- Job: carries the slewing deck of a forging manipulator on the inner race of its slewing ring. 20 a year.
- Datum: slew axis; angles from the deck's long axis.
- Above: 12.7 mm deck plate, too wide for our mill.
- Below: 5 mm of poured resin, 764 to 916 mm across, then the race. The race has 20 M20 threads on 820 mm, the first at 9°, two 16 mm dowels at 0° and 180°, and four grease ports at 54°, 126°, 234° and 306°, whose 12 mm extensions pass up through the deck.
- Outside: bolt heads of the fixed outer race reach in to 975 mm diameter and stand 3.5 mm above the top of the resin. Deck and pad turn past them.
- Load: 43 kN m of tipping moment from the billet.

The pad has to back the whole resin bed and lift the deck over the outer race's bolt heads. I make it a flat ring, 950 mm outside and 710 inside. It overlaps the resin by 17 mm outside and 27 inside, and passes the bolt heads with 12 mm to spare. At 25.4 mm thick it holds the deck 22 mm above them.

The tipping moment loads the worst bolt with 4 × 43 / (20 × 0.82) = 10.5 kN, which is light for M20. The 20 holes are 22 mm, the four for grease 14 mm.

It is flame-cut from S355 plate. Holes are drilled after welding, through pad and deck together, so that weld shrinkage can't shift them. The two 16 mm dowel holes are reamed at assembly, through the race too. The face isn't machined, since the resin fills its waves; it stays unpainted there.

The model, in FreeCAD:

```python
"""Ring pad."""

import math

import FreeCAD as App
import Part
from FreeCAD import Vector

T25 = 25.4
CLEAR = {6: 6.6, 8: 9, 10: 11, 12: 13.5, 16: 17.5, 20: 22, 24: 25}
DOWEL = 16
RING_INNER_CIRCLE = 820
RING_BOLTS = 20
GREASE_ANGLES = (54, 126, 234, 306)
GREASE_HOLE = 14


def polar(d, angle):
    a = math.radians(angle)
    return Vector(d / 2 * math.cos(a), d / 2 * math.sin(a), 0)


def ring(d, count, start=0.5):
    return [polar(d, 360 / count * (k + start)) for k in range(count)]


def washer(outside, bore, thickness):
    disc = Part.makeCylinder(outside / 2, thickness)
    return disc.cut(Part.makeCylinder(bore / 2, thickness))


GREASE_PORTS = [polar(RING_INNER_CIRCLE, angle) for angle in GREASE_ANGLES]


def ring_plate(outside, bore, thickness, circle, hole, greased=False):
    """It takes the bolts and the two dowels of one ring."""
    disc = washer(outside, bore, thickness)
    holes = [Part.makeCylinder(hole / 2, thickness, p) for p in ring(circle, RING_BOLTS)]
    holes += [Part.makeCylinder(DOWEL / 2, thickness, p) for p in ring(circle, 2, 0)]
    if greased:
        holes += [Part.makeCylinder(GREASE_HOLE / 2, thickness, p) for p in GREASE_PORTS]
    return disc.cut(holes)


def make_ring_pad():
    return ring_plate(RING_INNER_CIRCLE + 130, RING_INNER_CIRCLE - 110, T25, RING_INNER_CIRCLE, CLEAR[20], greased=True)


result = make_ring_pad()
Part.show(result)
```
